A five-finger robot hand for 2 kg needs a frame between its mounting ring and its palm. The ring is 85 mm across, with holes for five M4 screws on 76 mm, halfway between the fingers, and two 4 mm pins on 76 mm. The palm lies 39 mm ahead of the ring; it is a star with an arm 9.6 mm wide for each finger, held by an M3 screw in each arm on 66 mm and two 3 mm pins on 80 mm. From the palm a motor hangs back to 5 mm from the ring. It is 42.3 mm square, 54 across its cut corners, and the 6 mm magnet on its rear shaft reaches 2 mm past the ring's face, where a sensor board reads it. That board hangs on three M3 screws on 48 mm, and the motor's plug must get through to it. Each kilogram here comes off the arm's payload. Build 500 a year.

The ring behind is round, and the star of the palm has to be in line with it, so I turn a cup from 6061: 88 mm outside, 58 inside, 39 high. The bore clears the motor's corners by 2 mm all round. The floor is 4.5 mm thick and stays half a millimetre behind the motor.

A closed wall isn't needed to carry 2 kg. Above the first 10 mm I mill it away and leave five posts, 9.6 mm wide and 15 deep, one under each arm of the palm. That takes out about 79 cm³, or 210 g. Each post has an M3 thread in its top, and two have a pin hole beside it.

The 10 mm ring that remains takes the M4 screws between the posts, where a key reaches them from the front. The floor has an 8 mm hole for the magnet, three M3 threads for the board and a 12 mm opening that lets the motor's plug through. The base is tumbled and painted white.

The part in CadQuery (millimetres):

```python
"""Hand base. z = 0 is the face of the arm's tool flange; the ring's face lies at z = 46, and the palm at z = 85."""

import math
import cadquery as cq

PITCH = {3: 0.5}
CLEARANCE = {4: 4.5}
LEAD_IN = 0.5


def polar(radius, angle, x=0, y=0):
    return x + radius * math.cos(math.radians(angle)), y + radius * math.sin(math.radians(angle))


def ring(pcd, count, start=0):
    return [polar(pcd / 2, start + 360 * k / count) for k in range(count)]


def face_at(z):
    return cq.Workplane("XY", origin=(0, 0, z))


FINGERS = 5
START, END = 46, 85
OUTER_R, INNER_R = 88 / 2, 58 / 2
POST_WIDTH, HAND_FLOOR = 9.6, 10
MOTOR_FLOOR = 4.5
GRIP_MAGNET = (6, 2.5)

# the turned piece, with its edges broken
base = (
    cq.Workplane("XZ")
    .polyline([
        (0, START),
        (OUTER_R - LEAD_IN, START),
        (OUTER_R, START + LEAD_IN),
        (OUTER_R, END - LEAD_IN),
        (OUTER_R - LEAD_IN, END),
        (INNER_R + LEAD_IN, END),
        (INNER_R, END - LEAD_IN),
        (INNER_R, START + MOTOR_FLOOR),
        (0, START + MOTOR_FLOOR),
    ])
    .close()
    .revolve(360, (0, 0, 0), (0, 1, 0))
)

# the gaps between the posts
posts = face_at(START + HAND_FLOOR).polarArray(40, 0, 360, FINGERS).rect(30, POST_WIDTH).extrude(40)
gaps = face_at(START + HAND_FLOOR).circle(50).extrude(40).cut(posts)
base = base.cut(gaps)

# hand screws, and the way for the grip motor's plug
base = (
    base.copyWorkplane(face_at(START + HAND_FLOOR))
    .pushPoints(ring(76, FINGERS, 36)).circle(CLEARANCE[4] / 2).cutBlind(-HAND_FLOOR)
    .pushPoints([(-27, 0)]).circle(12 / 2).cutBlind(-HAND_FLOOR)
)

# palm screws and dowels: each hole ends in a narrower core
base = (
    base.copyWorkplane(face_at(END))
    .pushPoints(ring(66, FINGERS)).circle(3 / 2).cutBlind(-7)
    .pushPoints(ring(66, FINGERS)).circle((3 - PITCH[3]) / 2).cutBlind(-7 - 2 * PITCH[3])
    .pushPoints(ring(80, FINGERS)[:3:2]).circle(3 / 2).cutBlind(-4)
    .pushPoints(ring(80, FINGERS)[:3:2]).circle(3 / 2 - 0.1).cutBlind(-4.5)
)

# magnet way, driver screws and hand dowels
base = (
    base.copyWorkplane(face_at(START))
    .pushPoints([(0, 0)]).circle((GRIP_MAGNET[0] + 2) / 2).cutBlind(MOTOR_FLOOR)
    .pushPoints(ring(48, 3)).circle(3 / 2).cutBlind(MOTOR_FLOOR)
    .pushPoints(ring(76, FINGERS)[:3:2]).circle(4.03 / 2).cutBlind(4)
    .pushPoints(ring(76, FINGERS)[:3:2]).circle(4.03 / 2 - 0.1).cutBlind(4.5)
)

result = base
```
